Toothed wheel that drives a rubber track belt from a slow hydraulic motor.

1. Belt: 52 links, 72 mm pitch measured at its steel cords, which lie 8.9 mm deep from its inner face. Each link has a 24 mm drive bar, whose centre lies on the belt's inner face. Rubber 18 mm thick, with holes 42 mm long and 25 mm wide between the bars.
2. Guide horns leave 24 mm for the wheel.
3. Motor: 60 rpm, 1,080 N m, peak 1,350.
4. The belt must run at 3.5 km/h or more and pull at least 5.4 kN.
5. A steel hub with a 68 mm spigot carries the wheel; the two become one piece.
6. Wear must spread evenly; sand and mud are always present.
7. 400 a year, without forging or casting tools.

Speed and pull leave 14 to 17 teeth. Fourteen and sixteen share a factor with 52 links, so the same teeth would always meet the same bars. Seventeen pull 5.5 kN, with hardly any margin. Fifteen give 3.9 km/h and 6.3 kN.

Sand wears the teeth, so I cut the disc by laser from wear plate of 450 HB. It needs no hardening afterwards, only preheating before it is welded to the hub. At 20 mm thick it has 2 mm free on each side between the horns.

Each pocket has a 13.5 mm radius for a bar of 12, so the bar seats at the bottom and rolls out along flanks that open by 25 degrees. The tips reach a radius of 177 mm, 14 mm into the 18 mm belt, so they do not come out through it. Their corners are rounded to 5 mm to find the holes. The bore is 68.4 mm, an easy fit on the spigot.

CAD program (build123d, mm):

```python
"""Sprocket."""

import math
from build123d import *

SPROCKET_PATH_R = 163
BAR_D = 24
THICK_T = 20
TEETH, SPROCKET_T, TIP_R, TIP_ROUND = 15, THICK_T, 177, 5
POCKET_R, FLANK = 13.5, 25  # seat of a drive bar; flank from the radius
ROOT_R = SPROCKET_PATH_R - BAR_D / 2
SPIGOT_D = 68
SPIGOT_PLAY = 0.4


def tan(degrees):
    return math.tan(math.radians(degrees))


seat, reach = ROOT_R + POCKET_R, TIP_R - ROOT_R
touch = (seat - POCKET_R * math.sin(math.radians(FLANK)), POCKET_R * math.cos(math.radians(FLANK)))
mouth = (touch[0] + reach, touch[1] + reach * tan(FLANK))
with BuildSketch() as pocket:
    with BuildLine():
        ThreePointArc((touch[0], -touch[1]), (ROOT_R, 0), touch)
        Polyline(touch, mouth, (mouth[0], -mouth[1]), (touch[0], -touch[1]))
    make_face()
with BuildPart() as sprocket:
    with BuildSketch() as flat:
        Circle(TIP_R)
        with PolarLocations(0, TEETH):
            add(pocket.sketch, mode=Mode.SUBTRACT)
        fillet(flat.vertices().filter_by(lambda v: math.hypot(v.X, v.Y) > TIP_R - 0.1), TIP_ROUND)
        Circle((SPIGOT_D + SPIGOT_PLAY) / 2, mode=Mode.SUBTRACT)
    extrude(amount=SPROCKET_T / 2, both=True)

result = sprocket.part
```
